Please draw the propeller that turns clockwise, seen from above, for a small camera quadcopter. We need 20,000 a year.

It sits on a motor's flat seat, 11 mm across, over an M5 stud 13.5 mm long. A closed dome nut with a bore 6.5 mm deep clamps it, and the stud must not bottom in the nut. The body's highest point under the disc is 3 mm below the seat; keep 5 mm above it at the tips.

Thrust is 1.3 N in hover at 13,400 rpm and 3.2 N at 21,000 rpm, where the motor has 0.03 N m. When the craft is folded, the next hub's axis is only 62 mm away, and a blade pointing at it must pass its rim; that hub is the same as yours. Beginners will clip twigs, in temperatures from 0 to 40 °C.

Folding limits the diameter: a 55 mm blade and a 6.25 mm hub radius take 61.25 of the 62 mm. So the propeller is 110 mm across, with two blades that can be laid along the craft.

PA6-GF30 is stiff enough to hold the blade's twist and tougher than a brittle plastic when it clips a twig, and moulding gives the same aerofoil every time. The hub is 8 mm high, which leaves 5.5 mm of stud for the nut's 6.5 mm bore. Its bore is 5.1 mm.

The pitch is about 70 mm over the outer half of the blade. Seen from above, the blade is widest, about 13 mm, at two thirds of the radius, and the tip is 8.6 mm wide with rounded corners. The trailing edge is 0.5 mm, the thinnest that the mould fills. At 21,000 rpm a 1 g blade pulls with about 150 N on a 14 mm² root, 11 MPa. The tips run about 6 mm above the body.

The model, in build123d:

```python
"""Propeller CW."""

import math
from build123d import *

DRAFT = 1
SLOPE = math.tan(math.radians(DRAFT))
PROP_D, HUB_D, HUB_H, PROP_BORE = 110, 12.5, 8, 5.1  # M5 propeller seat
TIP_R = 2
TRAILING_EDGE = 0.5  # the thinnest land that the mould fills
AEROFOIL = [(0, 0), (0.03, 0.48), (0.12, 0.83), (0.33, 1), (0.65, 0.82), (0.86, 0.48), (1, 0)]  # share of the width from the nose, share of the thickness
BLADE = [(4, 6, 3, 3), (12.5, 7.4, 3.9, 2.5), (21, 10.8, 5.2, 2), (29.5, 13, 4.9, 1.8), (38, 13.2, 3.9, 1.6), (46.5, 11.6, 2.8, 1.45), (PROP_D / 2, 8.6, 1.7, 1.3)]


def span(xs, ys, zs):
    """A box between these limits."""
    return Solid.make_box(abs(xs[1] - xs[0]), abs(ys[1] - ys[0]), abs(zs[1] - zs[0]), Plane((min(xs), min(ys), min(zs))))


def pin(x, y, z0, z1, d, draft=DRAFT):
    """An upright cone, d across at z0, that narrows toward z1 by its draft (or widens, if that is negative)."""
    r0, r1, h = d / 2, d / 2 - abs(z1 - z0) * math.tan(math.radians(draft)), abs(z1 - z0)
    plane = Plane((x, y, z0), z_dir=(0, 0, z1 - z0))
    return Solid.make_cone(r0, r1, h, plane) if draft else Solid.make_cylinder(r0, h, plane)


def blade_section(r, width, rise, thick, hand):
    """An aerofoil across the blade, fuller above than below, with a round nose and a thin trailing edge; the nose is the higher one."""
    def side(share, way):
        pts = [Vector(r, hand * width * (0.5 - f), HUB_H / 2 + rise * (0.5 - f) + way * (share * (thick - TRAILING_EDGE / 3) * k + TRAILING_EDGE / 2 * f)) for f, k in AEROFOIL]
        return Edge.make_spline(pts, parameters=[math.sqrt(f) for f, _ in AEROFOIL])
    back, face = side(0.7, 1), side(0.3, -1)
    return Wire([back, Edge.make_line(back @ 1, face @ 1), face])


hand = -1

blade = Solid.make_loft([blade_section(*row, hand) for row in BLADE])
x, y = PROP_D / 2 - 0.95 * TIP_R, BLADE[-1][1] / 2 - 0.77 * TIP_R  # the middle of a tip's rounded corner
for s in (-1, 1):
    blade -= span((x + 0.2 * TIP_R, PROP_D), (s * y, s * PROP_D), (0, HUB_H)) - pin(x, s * y, 0, HUB_H, 2 * TIP_R, 0)
r, lean = HUB_D / 2, HUB_H / 2 * SLOPE
with BuildPart() as prop:
    with BuildSketch(Plane.XZ.rotated((0, 0, 90))):
        Polygon((0, 0), (r - lean, 0), (r, HUB_H / 2), (r - lean, HUB_H), (0, HUB_H), align=None)
    revolve(axis=Axis.Z)
    with PolarLocations(0, 2):
        add(blade)
    Hole(PROP_BORE / 2)

result = prop.part
```
